The motor of a vertical ball screw stands on two walls above a head plate. This is the rear wall; one a year.

From the screw's axis, a bearing block on the head plate reaches 25 mm back. The head plate, 15 mm thick, ends 83 mm back. From 23 to 38 mm back it rests on an upright plate; behind that it can be drilled from below. Three M6 screws hold it to the upright plate, 30.5 mm back, in counterbores of 11 mm. They are driven from above when the walls already stand, so they must stay clear. The motor's own plate is 66 mm wide and must lie 70 mm above the head plate. A coupling of 25 mm diameter turns between the walls. It is tightened through the open sides, so this wall needs no opening.

The motor weighs 1.4 kg and gives 3 N m. Screw thrust goes into the bearing block, not here. The motor has to be lined up with the screw before the wall is fixed for good.

With no thrust and no access needed, this can be a plain block: 66 wide, 70 high and 15 thick, milled from 6061-T6. It stands 40 to 55 mm behind the axis, which leaves 15 mm to the bearing block and 4 mm to the M6 screws' counterbores.

Its height sets the motor's distance from the screw. Its two ends must be parallel, and the other wall must be just as high, or the motor leans. So the ends are milled, those of both walls together in one clamping.

All fastening is in those ends. Two M4 threads below, 51 mm apart, take screws that come up through the head plate. They can stay loose until the coupling has pulled the motor into line. Two M4 threads on top, 24 mm apart, hold the motor's plate. At 15 mm thick, each thread has 5.5 mm of metal on either side.

CAD program (build123d, mm):

```python
"""Tower rear. The origin is the middle of the lower edge of its rear face, 55 behind the screw's axis; x runs across, y up and z forward to the screw."""

import math
from collections import defaultdict, namedtuple
from build123d import *

EX, EY, EZ = Vector(1, 0, 0), Vector(0, 1, 0), Vector(0, 0, 1)
SIDES = (-1, 1)
UNDER = (Align.CENTER, Align.CENTER, Align.MAX)
PITCH = {2: 0.4, 3: 0.5, 4: 0.7, 5: 0.8, 6: 1, 8: 1.25, 12: 1.75}
TAP_DRILL = {2: 1.6, 3: 2.5, 4: 3.3, 5: 4.2, 6: 5, 8: 6.8, 12: 10.2}
CLEARANCE = {2: 2.4, 3: 3.4, 4: 4.5, 5: 5.5, 6: 6.6, 8: 9, 12: 13.5}
COUNTERBORE = {3: 6, 4: 8, 5: 10, 6: 11, 8: 15}
SUNK_HEAD = 2.24  # a countersunk head's diameter, in thread diameters
LEAD_IN = 0.5  # chamfer at the mouth of each seat
DRILL_POINT = 0.3  # a 118 degree point's length, in diameters
REAM_STOCK, REAM_ROOM = 0.2, 1  # what the reamer takes; how far a dowel's hole goes past its pin, and the drill past the reamer
CELL = 45
Guide = namedtuple("Guide", "width height waist pitch screw hole head sink top gap block_w block_l steel_l along across deep")
GUIDE_20 = Guide(20, 17.5, 14.6, 60, 5, 6, 9.5, 8.5, 30, 4.6, 44, 77.5, 50.5, 36, 32, 6)
GUIDE_30 = Guide(28, 26, 20.5, 80, 8, 9, 14, 12, 45, 6, 60, 120.4, 93, 60, 40, 10)
BED_L, BED_CLEAR = 1200, 600  # the machine bed's length, and the width between its side beams
BED_W = BED_CLEAR + 2 * CELL
BED_UNDER = 45
BED_TOP = BED_UNDER + 2 * CELL
END_T = 10
GANTRY_X = -409
PLATE_T, PLATE_W = 15, 120
CHEEK_W = 190
CHEEK_H = 420
CHEEK_T = 20
CHEEK_IN = BED_W / 2 + GUIDE_20.top
CHEEK_OUT = CHEEK_IN + CHEEK_T
CHEEK_REAR = GANTRY_X - CHEEK_W / 2
BEAM_UNDER = BED_TOP + 200
BEAM_TOP = BEAM_UNDER + PLATE_W
BEAM_FACE = CHEEK_REAR + PLATE_T
CHEEK_UNDER = BEAM_TOP - CHEEK_H
CARRIAGE_Y = -265
A_REAR = BEAM_FACE + GUIDE_30.top
B_REAR = A_REAR + PLATE_T
B_FACE = B_REAR + PLATE_T
C_REAR = B_FACE + GUIDE_20.top
A_UNDER, A_H = 325, 420
A_TOP = A_UNDER + A_H
HEAD_TOP = A_TOP + PLATE_T
X_HOUSING_H, HOUSING_H = 27, 22  # centre heights
X_SCREW_Z = CHEEK_UNDER + X_HOUSING_H
Y_SCREW_X, Y_SCREW_Z = A_REAR - HOUSING_H, BEAM_TOP - 40
Z_SCREW_X = C_REAR - HOUSING_H
SUPPORT_PLAY = 1
MOUNT_L, MOUNT_GAP, MOUNT_LOW, MOUNT_HIGH, MOTOR_PLATE_T, MOUNT_SCREW = 72, 48, 35, 31, 10, 18
MOUNT_W, LEG_L = MOUNT_GAP + 2 * PLATE_T, MOUNT_L - MOTOR_PLATE_T
NOTCH_LOW = 25.5
NOTCH_HIGH = 16
REBATE = 1.5
TOWER_H, TOWER_W, TOWER_T, TOWER_REAR, TOWER_FRONT, TOWER_WINDOW = 70, 66, 12, 55, 29, 36


def facing(at, out, along=None):
    """A place at a point, with its z along out and its x along along."""
    return Location(Plane(origin=at, x_dir=along, z_dir=out))


DRIVE_AT = {"X": facing((BED_L / 2 + END_T, 0, X_SCREW_Z), EX, EY),
            "Y": facing((Y_SCREW_X, -CHEEK_OUT, Y_SCREW_Z), -EY, -EZ),
            "Z": facing((Z_SCREW_X, CARRIAGE_Y, HEAD_TOP), EZ, -EY)}
MOTOR_PLATE_AT = {a: DRIVE_AT[a] * Pos(0, 0, LEG_L) for a in "XY"}
X_LEGS_AT = [DRIVE_AT["X"] * facing((x, 0, 0), EX, EY) for x in (MOUNT_GAP / 2, -MOUNT_W / 2)]
Y_LEGS_AT = [DRIVE_AT["Y"] * facing((s * MOUNT_W / 2, (MOUNT_HIGH - MOUNT_LOW) / 2, 0), -s * EX, -s * EY) for s in SIDES]
TOWER_REAR_AT = DRIVE_AT["Z"] * facing((0, -TOWER_REAR, 0), EY, -EX)
TOWER_TOP_AT = DRIVE_AT["Z"] * Pos(0, 0, TOWER_H)
Screws = namedtuple("Screws", "d length grip places sink head play locked", defaults=(0, "Cap", 0, False))
Drilling = namedtuple("Drilling", "kind d at out depth sink play", defaults=(0, 0))


def on(places, points, out=EZ):
    """Screw places at points of each of the places."""
    return [place * facing(point, out) for place in (places if isinstance(places, list) else [places]) for point in points]


MOTOR_PLATE_SCREWS = {a: Screws(4, 20, MOTOR_PLATE_T, on(MOTOR_PLATE_AT[a], [(s * (MOUNT_W - PLATE_T) / 2, (MOUNT_HIGH - MOUNT_LOW) / 2 + e * MOUNT_SCREW, MOTOR_PLATE_T) for s in SIDES for e in SIDES]), 0, "Countersunk") for a in "XY"}
TOWER_WALLS = (PLATE_T / 2 - TOWER_REAR, TOWER_FRONT - TOWER_T / 2)
MOTOR_PLATE_SCREWS["Z"] = Screws(4, 20, TOWER_T, on(TOWER_TOP_AT, [(s * 12, y, TOWER_T) for y in TOWER_WALLS for s in SIDES]), 0, "Countersunk")
LEG_SCREWS = {"X": Screws(4, 20, END_T, on(X_LEGS_AT, [(x, -END_T, PLATE_T / 2) for x in (-(MOUNT_LOW + NOTCH_LOW) / 2, (MOUNT_HIGH + NOTCH_HIGH) / 2)], -EY)),
              "Y": Screws(4, 25, CHEEK_T, on(Y_LEGS_AT, [(s * MOUNT_SCREW / 2, -CHEEK_T, (PLATE_T - REBATE) / 2) for s in SIDES], -EY), 4.5, play=SUPPORT_PLAY),
              "Z": Screws(4, 20, PLATE_T, on(DRIVE_AT["Z"], [(s * (TOWER_W + TOWER_WINDOW) / 4, y, -PLATE_T) for y in TOWER_WALLS for s in SIDES], -EZ), 4.5)}


def entries(piece_at, screws, below, pick=slice(None)):
    """Where the screws' axes lie in a piece's own coordinates, so far below their places."""
    planes = [Plane(piece_at.inverse() * place * Pos(0, 0, -below)) for place in screws.places[pick]]
    return [(tuple(round(v, 3) + 0 for v in plane.origin), tuple(round(v) for v in plane.z_dir)) for plane in planes]


def tapping(piece_at, *joints, through=0, pick=slice(None)):
    """The threads that screws go into: through a wall of that thickness, or blind and 1.5 pitches past the tip."""
    depth = lambda screws: through or math.ceil(screws.length + screws.sink - screws.grip + 1.5 * PITCH[screws.d])
    return [Drilling("tapped through" if through else "tapped", screws.d, at, out, depth(screws)) for screws in joints for at, out in entries(piece_at, screws, screws.grip, pick)]


def clearance(hole):
    return hole.d + hole.play if hole.play else CLEARANCE[hole.d]


def drill_depth(hole):
    return hole.depth + 2 * PITCH[hole.d]


def drill(holes):
    """Cuts a table of holes into the part that is being built."""
    alike = defaultdict(list)
    for hole in holes:
        alike[hole._replace(at=None, out=None)].append(facing(hole.at, hole.out))
    for hole, places in alike.items():
        with Locations(*places):
            if hole.kind == "plain":
                Hole(clearance(hole) / 2, hole.depth)
            elif hole.kind == "counterbored":
                CounterBoreHole(clearance(hole) / 2, COUNTERBORE[hole.d] / 2, hole.sink, hole.depth)
            elif hole.kind == "countersunk":
                CounterSinkHole(clearance(hole) / 2, SUNK_HEAD * hole.d / 2, hole.depth, 90)
            elif hole.kind in ("seat", "blind", "reamed"):
                CounterSinkHole((hole.d + hole.play) / 2, hole.d / 2 + LEAD_IN, hole.depth, 90)
                if hole.kind != "seat":
                    d, depth = (hole.d - REAM_STOCK, hole.depth + REAM_ROOM) if hole.kind == "reamed" else (hole.d, hole.depth)
                    Hole(d / 2, depth)
                    with Locations((0, 0, -depth)):
                        Cone(0, d / 2, DRILL_POINT * d, align=UNDER, mode=Mode.SUBTRACT)
            else:
                Hole(hole.d / 2, hole.depth)
                if hole.kind == "tapped":
                    Hole(TAP_DRILL[hole.d] / 2, drill_depth(hole))


def outline(*corners):
    """A sketch through corners (x, y) or (x, y, radius)."""
    with BuildSketch() as sketch:
        Polygon(*[c[:2] for c in corners], align=None)
        for x, y, radius in (c for c in corners if len(c) == 3):
            fillet(sketch.vertices().sort_by_distance((x, y, 0))[0], radius)
    return sketch.sketch


def oblong(x0, x1, y0, y1):
    return outline((x0, y0), (x1, y0), (x1, y1), (x0, y1))


FIRST = slice(0, 2)


def tower_rear_outline():
    return oblong(-TOWER_W / 2, TOWER_W / 2, 0, TOWER_H)


TOWER_REAR_HOLES = tapping(TOWER_REAR_AT, LEG_SCREWS["Z"], MOTOR_PLATE_SCREWS["Z"], pick=FIRST)

with BuildPart() as wall:
    extrude(tower_rear_outline(), amount=PLATE_T)
    drill(TOWER_REAR_HOLES)

result = wall.part
```
